A chiller's condenser is a block of thin fins on copper tubes, behind an opening in a steel bulkhead. One of these parts closes each side of the block and carries it. Measure back from the bulkhead's rear face, and sideways and up from the block's centre.
- The fins lie from 6.2 to 62.2 mm back, reach 112 mm up and down, and end 117.1 mm out.
- Sixteen tubes, under 7.91 mm thick as they slide in and 8 mm once expanded, pass through, in two columns 20.2 and 48.2 mm back, in eight rows 28 mm apart.
- The bulkhead has M4 nuts 141 mm out, 95 mm up and down. Its air opening ends 116 mm out.
- A fan shroud laps over the outside from 64.2 mm back. Its M4 screws are 72.2 mm back, 80 mm up and down. Its floor and roof are 113.3 mm from the centre.
- Fins, tubes and shroud weigh about 2.1 kg, half on each side.
- 6,000 a year, in dusty air.

Each side carries only about 1.05 × 9.81 = 10 N, so 1.2 mm steel sheet is enough. It is punched, bent once and powder-coated.

The front flange turns outward. Turned inward it would cover part of the air opening. It reaches 150 mm from the centre and takes two M4 screws in 4.8 mm holes.

The plate lies against the last fin and is 226 mm high, so it covers the fins' full height and still clears the shroud's floor and roof by 0.3 mm. Sixteen 8.2 mm holes leave 0.1 mm round each expanded tube in bare steel, and a powder coat of 0.06 to 0.08 mm takes most of that. Before they are expanded the tubes are under 7.91 mm, so at least (8.2 − 2 × 0.08 − 7.91) / 2 = 0.065 mm is left round them and they slide through.

At the rear the plate runs 18 mm past the fins. Clinched nuts for the shroud sit there. They stand 2 mm inward, so beside the fins they would crush them.

The holes are the same above and below the middle. One part therefore serves both sides: turned over, the left one is the right one.

CAD program (build123d, mm):

```python
"""Coil plate, as it stands on the left. X runs back from 45.8 mm in front of the bulkhead's rear face; Y runs outward and Z up from the block's centre."""

from build123d import *

X = Vector(1, 0, 0)
Y = Vector(0, 1, 0)
Z = Vector(0, 0, 1)
SIDES, CUT, UP = (-1, 1), Mode.SUBTRACT, (Align.CENTER, Align.CENTER, Align.MIN)
T = 1.2
R = 2
CLINCH = {4: (5.4, 7.9, 2), 6: (8.7, 11, 4)}  # self-clinching nuts: hole, body, height
BULK = 44.6
BACK = BULK + T
COIL_X = 80
TUBE_PITCH = 28
TUBE_LEVELS = 8
TUBE_D = 8
FIN = 0.15
FIN_PITCH = 3
FINS = 79
COIL_HW = ((FINS - 1) * FIN_PITCH + FIN) / 2
COIL_H = TUBE_PITCH * TUBE_LEVELS / 2 + 1
TUBES = [(s * TUBE_PITCH / 2, (k - (TUBE_LEVELS - 1) / 2) * TUBE_PITCH) for k in range(TUBE_LEVELS) for s in (-1, 1)]
COIL_SCREW = (141, 95)
SHROUD_SCREW = (118, 80)


def toward(at, way, x=None):
    return Location(Plane(Vector(at), x_dir=x, z_dir=Vector(way)))


def rods(d, length, way, *places, mode=Mode.ADD):
    with Locations(*[toward(p, way) for p in places]):
        Cylinder(d / 2, length, align=UP, mode=mode)


def holes(d, depth, way, *places):
    rods(d, depth, way, *places, mode=CUT)


def rounded(p, radii):
    """Lines through the points p, with a radius at each corner."""
    at = p[0]
    for a, b, c, r in zip(p, p[1:], p[2:], radii):
        u, v = (b - a).normalized(), (c - b).normalized()
        back = r * (u - v).length / (u + v).length
        Line(at, b - u * back)
        TangentArc(b - u * back, at := b + v * back, tangent=u)
    Line(at, p[-1])


def bent(plane, corners, span, t=T, r=R):
    """A bent strip from the corners of one of its faces; the sheet lies to their left."""
    p = [Vector(c) for c in corners]
    left = [Z.cross(b - a).normalized() for a, b in zip(p, p[1:])]
    other = [c + (m + n) * (t / (1 + m.dot(n))) for c, m, n in zip(p, left[:1] + left, left + left[-1:])]
    radii = [r + t * (m.cross(n).Z > 0) for m, n in zip(left, left[1:])]
    with BuildSketch(plane.offset(min(span))) as s:
        with BuildLine():
            rounded(p, radii)
            rounded(other, [2 * r + t - q for q in radii])
            Line(p[0], other[0])
            Line(p[-1], other[-1])
        make_face()
    extrude(s.sketch, abs(span[1] - span[0]), dir=plane.z_dir)


with BuildPart() as p:
    bent(Plane.XY, [(BACK, COIL_SCREW[0] + 9), (BACK, COIL_HW), (SHROUD_SCREW[0] + 8, COIL_HW)], (-COIL_H, COIL_H))
    holes(TUBE_D + 0.2, T, Y, *[(COIL_X + u, COIL_HW, v) for u, v in TUBES])
    holes(4.8, T, X, *[(BACK, COIL_SCREW[0], s * COIL_SCREW[1]) for s in SIDES])
    holes(CLINCH[4][0], T, -Y, *[(SHROUD_SCREW[0], COIL_HW + T, s * SHROUD_SCREW[1]) for s in SIDES])

result = p.part
```
